Two optical switches read this disc to give a motor's speed and its home position. Angles are from the shaft's key.

- Hub: 32 mm, with a flat seat and three M3 threads on radius 27 mm, at 90, 210 and 330 degrees.
- Speed beam at radius 38.5 mm: pulses per second must equal rpm, with light and dark about equal.
- Home beam at radius 35.5 mm: one pulse a turn, centred on 160 degrees. It must open within 2 degrees either side, since a locking pin catches only 4 degrees.
- Each switch straddles the disc with a 5 mm slot. The home switch's slot ends at radius 41.3 mm.
- Up to 2,800 rpm, in a closed, dry, warm space.
- Yearly need: 300.

Hertz equal to rpm means 60 gaps a turn. At the speed beam their pitch is 4.03 mm, so 2 mm gaps leave 2 mm teeth and the signal is even.

The gaps are 3 mm deep and end at radius 37 mm, 1.5 mm outside the home beam. One gap, at 160 degrees, goes 6 mm deep to radius 34 mm. Only that one opens the home beam, and its 2 mm width spans 3.2 degrees, or 1.6 each side.

The disc is 80 mm across, 1.3 mm clear of the home switch. Stainless 304 sheet, 1 mm thick, is opaque, stays flat between its screws and leaves 2 mm on either side in the 5 mm slot. Laser cutting makes the whole outline in one pass, and tumbling takes off the burrs. The 32.1 mm bore centres on the hub, and three 3.4 mm holes pass the screws.

CAD program (build123d, mm):

```python
"""Toothed disc."""

import math
from build123d import *

CLEARANCE = {3: 3.4, 4: 4.3, 5: 5.5}
DISC_D = 80
DISC_HUB_D = 32
DISC_SCREW_R = 27
TACH_T, TEETH, GAP_W, GAP_DEPTH, HOME_DEPTH = 1, 60, 2, 3, 6
HOME_ANGLE = 160


def radial(r, angle, *z):
    return (r * math.cos(math.radians(angle)), r * math.sin(math.radians(angle)), *z)


def circle(r, count, start=45):
    return [radial(r, start + 360 * i / count) for i in range(count)]


DISC_SCREWS = circle(DISC_SCREW_R, 3, 90)

with BuildPart() as disc:
    with BuildSketch():
        Circle(DISC_D / 2)
        Circle(DISC_HUB_D / 2 + 0.05, mode=Mode.SUBTRACT)
        with PolarLocations(DISC_D / 2, TEETH, HOME_ANGLE):
            Rectangle(2 * GAP_DEPTH, GAP_W, mode=Mode.SUBTRACT)
        with PolarLocations(DISC_D / 2, 1, HOME_ANGLE):
            Rectangle(2 * HOME_DEPTH, GAP_W, mode=Mode.SUBTRACT)
        with Locations(DISC_SCREWS):
            Circle(CLEARANCE[3] / 2, mode=Mode.SUBTRACT)
    extrude(amount=TACH_T)

result = disc.part
```
